At a robot's elbow, the forearm has to leave the turning output sideways. One piece makes that corner.

All heights are from the face of the elbow housing, along the elbow's axis:
- The output is a rim 76 mm across that ends at 12 mm. It has eight radial M4 threads at 7 mm and a 4 mm dowel at 32.5 mm radius, midway between two of the threads, which stands 3.5 mm out of the rim's end. The piece must clear the housing's face by 1 mm.
- A rubber band with a 90 mm bore, 11.5 mm wide, will cover the screws.
- The forearm tube's axis is square to the elbow's, at 62 mm. The tube begins 70 mm from the elbow's axis. It is 70 mm outside, and its end is bored to 65 mm, 26 mm deep, for gluing.
- The tube has a slot for a 4 mm cross pin, 12.5 mm from its end, on the side towards the elbow housing.
- Wires pass through from rim to tube.
- The elbow drive can apply 72 N m.
- Quantity: 150 a year.

The piece joins two round ends at a right angle and must stay hollow for wires. A smooth cast elbow does this in one part. Sand-cast A356 with a single core fits 150 a year; a welded corner would need the same machining, and several pieces cut and joined first.

The outside sweeps from 96 mm at the elbow to 70 mm at the tube, through seven circles, with a wall of about 4.5 mm. At the elbow end a 92 mm neck has a 76 mm machined socket. The 8 mm wall takes the countersunk screws, and the band sits round it. A 6 mm floor carries the dowel hole, with a 54 mm window for the wires.

At the other end a spigot 64.9 mm across and 25 mm long enters the tube with 0.1 mm for glue. Its bore is 55 mm, so 72 N m gives 72,000/13,000 = 5.5 MPa. The cross pin's hole is reamed in a jig.

The model, in build123d:

```python
"""Forearm bend."""

from collections import namedtuple
from types import SimpleNamespace
from build123d import *

SEAM = 1  # running gap between two links
PRESS = 0.01  # interference of a k5 journal, and of an m6 dowel in its reamed hole
NIP = 0.2  # a clamping ring stands this far off its seat, so that its screws squeeze the bearing
BOND = 0.1  # glue gap on the diameter of a tube
EDGE = 0.5  # lead-in chamfer
SINK = 0.2  # a countersunk head lies this far under its face
LARGE = SimpleNamespace(
    name="Large", barrel=96, stub=95, cap=8, cap_round=2, neck=92,
    core=88, chamber=78, window=54, cap_seat=90, cap_spigot=11, cap_bore=80, cap_wall=2, cap_screw=8,
    rim=76, rim_high=12, recess=54, link_m=4, link_screw=16, link_n=8, link_start=22.5, dowel=4, dowel_r=32.5,
    m=3, ring_n=8, ring_pcd=83, ring_screw=20, head=90, head_deep=18, seat_deep=29,
    main=(60, 76, 8), main_deep=6.5, main_lip=2.5, seal=(64, 72, 4), ring_thick=3, clamp_pcd=48, clamp_screw=8,
    gear=20, spline=70, spline_wide=7.5, spline_pcd=62, spline_n=12, spline_hole=3.5, spline_screw=12, teeth=50.8,
    cup_long=21.3, boss=32, boss_thick=4.3, boss_pcd=24, boss_n=8, boss_m=3, boss_screw=10, hub_long=2,
    motor=(60, 14), motor_long=23, motor_bore=43, air_gap=0.6, rotor_bore=33, motor_rim=1.8, slots=18, poles=20,
    ball="6805", journal=25, ball_od=37, ball_wide=7, ball_inner=28.8, ball_outer=33.2, wave=0.6,
    shaft_bore=18, flat=1, clip=(23.9, 1.2, 29.8), case=72, pilot=71, case_screw=8, shield=5.5, shield_pcd=66, shield_screw=14,
    tube=16, tube_wall=1, tube_stock=17, sleeve=18.5, v_ring=(23, 4.5), backing=(18, 25, 1), magnets=(29, 48), nonius=22.5, read_gap=0.4, jack_pcd=35,
    brake=56, brake_long=12, brake_hub=30, brake_bore=31, lead_r=28.5, lead_hole=9, pillar=17, pillar_af=5.5,
    board=76, board_hole=14, notch=(33, 14), plugs=((-24, 0), (16, 0)), motor_plug=(27.7, 3.5), lead_rim=36.2, wire=2.6, lead=1.6,
    series="high-torque CSG type", ratio=120, rated=52, peak=72, speed=150, torque=0.7, brake_torque=0.6,  # N m and degrees a second
)
SMALL = SimpleNamespace(
    name="Small", barrel=68, stub=67, cap=7, cap_round=1.5, neck=64,
    core=60, chamber=54, window=32, cap_seat=62, cap_spigot=10, cap_bore=55, cap_wall=1.5, cap_screw=6,
    rim=51, rim_high=10, recess=33, link_m=3, link_screw=12, link_n=6, link_start=0, dowel=3, dowel_r=21,
    m=2.5, ring_n=6, ring_pcd=57, ring_screw=14, head=63, head_deep=12.5, seat_deep=22,
    main=(40, 51, 5), main_deep=5, main_lip=2, seal=(43, 48, 3), ring_thick=2, clamp_pcd=29, clamp_screw=8,
    gear=11, spline=40, spline_wide=5, spline_pcd=35, spline_n=6, spline_hole=2.9, spline_screw=10, teeth=27.94,
    cup_long=17.2, boss=17.5, boss_thick=2.4, boss_pcd=12.5, boss_n=6, boss_m=2, boss_screw=6, hub_long=1.6,
    motor=(40, 8), motor_long=15.2, motor_bore=25.5, air_gap=0.4, rotor_bore=17, motor_rim=1.5, slots=12, poles=14,
    ball="6801", journal=12, ball_od=21, ball_wide=5, ball_inner=14.9, ball_outer=18.1, wave=0.5,
    shaft_bore=8.5, flat=0.7, clip=(11.5, 1, 15.4), case=50, pilot=46, case_screw=6, shield=4, shield_pcd=45, shield_screw=10,
    tube=7, tube_wall=0.5, tube_stock=7.5, sleeve=8.6, v_ring=(11.5, 3), backing=(8, 14, 1), magnets=(23.5, 38), nonius=16.4, read_gap=0.8, jack_pcd=28,
    brake=32, brake_long=10, brake_hub=15.5, brake_bore=20.5, lead_r=17.5, lead_hole=6, pillar=15, pillar_af=4,
    board=52, board_hole=6, notch=(20.5, 9), plugs=((-17.5, -2.5), (11, 1)), motor_plug=(20.4, 2.54), lead_rim=25.4, wire=1.4, lead=0.8,
    series="CSF type", ratio=100, rated=5, peak=10, speed=180, torque=0.1, brake_torque=0.14,  # N m and degrees a second
)
COUNTERFACE_WALL = 1.5
READER = 0.9  # height of the nonius chip
for j in (LARGE, SMALL):  # the stack along the axis, from the output inward
    j.shoulder = j.barrel / 2 + SEAM  # from a barrel's axis to the neck on its stub
    j.offset = j.shoulder + j.rim_high + SEAM  # and to the next housing's front face
    j.link_z = SEAM + j.rim_high / 2
    j.floor = 2  # of the recess in the output flange
    j.main_z = -j.main_deep - j.main[2]
    j.ring_z = -j.main_deep + j.ring_thick
    j.head_z = -j.main_deep - 1 - NIP
    j.boss_z = j.main_z - j.m - 1
    j.spline_z = j.boss_z - j.cup_long
    j.web_z = j.spline_z - j.spline_wide
    j.front_z = j.web_z - j.hub_long - j.ball_wide  # rear side of the front motor bearing
    j.coil = (j.motor_long - j.motor[1]) / 2
    j.stack_z = j.front_z - 1.2 - j.coil  # front side of the laminations
    j.rotor_z = j.stack_z - j.motor[1] - 2  # rear side of the rotor
    j.rear_z = j.rotor_z - 1.5 - j.ball_wide  # rear side of the rear motor bearing
    j.case_z = j.stack_z - j.motor[1] - j.coil - 3
    j.shield_z = j.case_z - j.shield
    j.brake_z = j.shield_z - j.brake_long
    j.board_z = j.shield_z - j.pillar
    j.magnet_z, j.nonius_z = j.board_z + 2, j.board_z + READER + j.read_gap  # faces of the two encoder rings
    j.sleeve_z = j.boss_z - j.boss_thick + 0.2  # the output flange's sleeve ends inside the flexspline's boss, short of the screws' heads
    j.v_ring_z = j.boss_z - j.boss_thick - j.boss_m - j.backing[2]  # the V-ring's back bears on a ring that lies on those heads
    j.lip_z = j.v_ring_z - j.v_ring[1]
    j.nose_z, j.tail_z = j.lip_z - COUNTERFACE_WALL, j.brake_z + 0.5  # ends of the rotor shaft
    j.flats_z = (j.web_z - 0.5, j.shield_z + 0.5)  # where its two flats end
    j.case_screw_z = (j.front_z + j.stack_z) / 2
    j.skirt_z = j.case_screw_z - 1.6 * j.m  # where gear case and drive case meet
FOREARM_TUBE = 70
TUBE_SPIGOT = 25
SEAT_WALL = 2.5
SPIGOT_WALL = 3.5
TUBE_PIN = (4, 6)
FOREARM_PIN_ANGLE = 0
BEND_ROWS = [(48, 13, -48, 13), (48, 17, -47, 42), (49.5, 20.5, -40, 64), (52, 23, -26, 81), (56, 25.5, -5, 92), (61, 26.5, 24, 96), (70, 27, 70, 97)]
BEND_WALL, BEND_BORE, BEND_FLOOR = 4.5, 55, 6
BEND_TOP = BEND_ROWS[-1][0]
CLEAR = {2: 2.4, 2.5: 2.9, 3: 3.4, 4: 4.5, 5: 5.5, 6: 6.6, 8: 9}
SUNK_HEAD = 2.24  # times the thread, ISO 10642
UP = (Align.CENTER, Align.CENTER, Align.MIN)
FLIP = Rot(180, 0, 0)


def spokes(count, diameter, z, start=0):
    """Places round a cylinder; each one's z points radially outward."""
    return [Rot(0, 0, start + 360 * k / count) * Pos(diameter / 2, 0, z) * Rot(0, 90, 0) for k in range(count)]


def within(frames, places):
    return [frame * place for frame in frames for place in places]


Holes = namedtuple("Holes", "name places d depth tap thread sink ream", defaults=(0, 0, 0, False))


def clearance(name, places, m, depth, sunk=False):
    return Holes(name, places, CLEAR[m], depth, sink=round(SUNK_HEAD * m + 2 * SINK, 2) if sunk else 0)


def reamed(name, places, d, depth):
    return Holes(name, places, d, depth, ream=True)


def drill(groups):
    for holes in groups:
        with Locations(*holes.places):
            if holes.sink:
                with Locations((0, 0, EDGE)):
                    CounterSinkHole(holes.d / 2, holes.sink / 2 + EDGE, holes.depth + EDGE, 90)
            else:
                Hole(holes.d / 2, holes.depth)
            if holes.tap:
                Hole(holes.tap / 2, holes.thread)


def section(corners):
    """Half section of a turned piece from (diameter, z) corners. A third number chamfers the corner, or rounds it if negative."""
    with BuildSketch(Plane.XZ) as half:
        Polygon(*dict.fromkeys((c[0] / 2, c[1]) for c in corners), align=None)
        for d, z, size in (c for c in corners if len(c) == 3):
            corner = half.vertices().sort_by_distance((d / 2, z, 0))[0]
            chamfer(corner, size) if size > 0 else fillet(corner, -size)
    return half.sketch


def link_places(j, diameter):
    return spokes(j.link_n, diameter, j.link_z, j.link_start)


def tube_seat(tube):
    return tube - 2 * SEAT_WALL


def spigot_holes(tube, z, angle, frame=Pos(), wall=SPIGOT_WALL):
    """For the cross pin that clocks a glued tube and keeps it on."""
    return [reamed("cross pin", within([frame], spokes(1, tube_seat(tube) - BOND, z, angle)), TUBE_PIN[0] - PRESS, wall + 0.5)]


def socket_corners(j):
    """Neck and socket that take an output flange, in that flange's frame."""
    return [(j.rim, j.rim_high), (j.rim, SEAM, EDGE), (j.neck, SEAM, EDGE), (j.neck, j.rim_high + SEAM)]


def socket_holes(j, frame=Pos(), dowel_deep=7):
    return [clearance("link screws", within([frame], link_places(j, j.neck)), j.link_m, (j.neck - j.rim) / 2 + 0.5, sunk=True),
            reamed("dowel", [frame * Pos(0, j.dowel_r, j.rim_high) * FLIP], j.dowel + 0.05, dowel_deep)]


def bend_body(rows, wall=0):
    with BuildPart() as body:
        for xi, zi, xo, zo in rows:
            inner, outer = Vector(xi, 0, zi), Vector(xo, 0, zo)
            with BuildSketch(Plane((inner + outer) / 2, x_dir=inner - outer, z_dir=(inner - outer).cross(Vector(0, 1, 0)))):
                Circle((inner - outer).length / 2 - wall)
        loft()
    return body.part


def bend_room():
    j, floor, half = LARGE, LARGE.rim_high + BEND_FLOOR, BEND_BORE / 2 + BEND_WALL
    with BuildPart() as room:
        add(bend_body([(j.barrel / 2 - 1, floor, 1 - j.barrel / 2, floor), *BEND_ROWS[2:-1], (BEND_TOP - 4, j.offset - half - 1, BEND_TOP - 4, j.offset + half + 1)], BEND_WALL))
        Cylinder(j.window / 2, floor + 2, align=UP)
        with Locations(Pos(BEND_TOP - 6, 0, j.offset) * Rot(0, 90, 0)):
            Cylinder(BEND_BORE / 2, TUBE_SPIGOT + 7, align=UP)
    return room.part


BEND_END = Pos(BEND_TOP, 0, LARGE.offset) * Rot(0, 90, 0)


def bend_holes():
    return socket_holes(LARGE) + spigot_holes(FOREARM_TUBE, TUBE_SPIGOT / 2, FOREARM_PIN_ANGLE, BEND_END, (tube_seat(FOREARM_TUBE) - BEND_BORE) / 2)


j, spigot = LARGE, tube_seat(FOREARM_TUBE) - BOND
with BuildPart() as bend:  # sand cast; socket and spigot are machined
    add(bend_body(BEND_ROWS))
    revolve(section([(0, j.rim_high), *socket_corners(j), (0, j.rim_high + SEAM)]), Axis.Z)
    revolve(BEND_END * section([(0, 0), (spigot, 0), (spigot, TUBE_SPIGOT, EDGE), (0, TUBE_SPIGOT)]), Axis((0, 0, j.offset), (1, 0, 0)))
    add(bend_room(), mode=Mode.SUBTRACT)
    drill(bend_holes())

result = bend.part
```
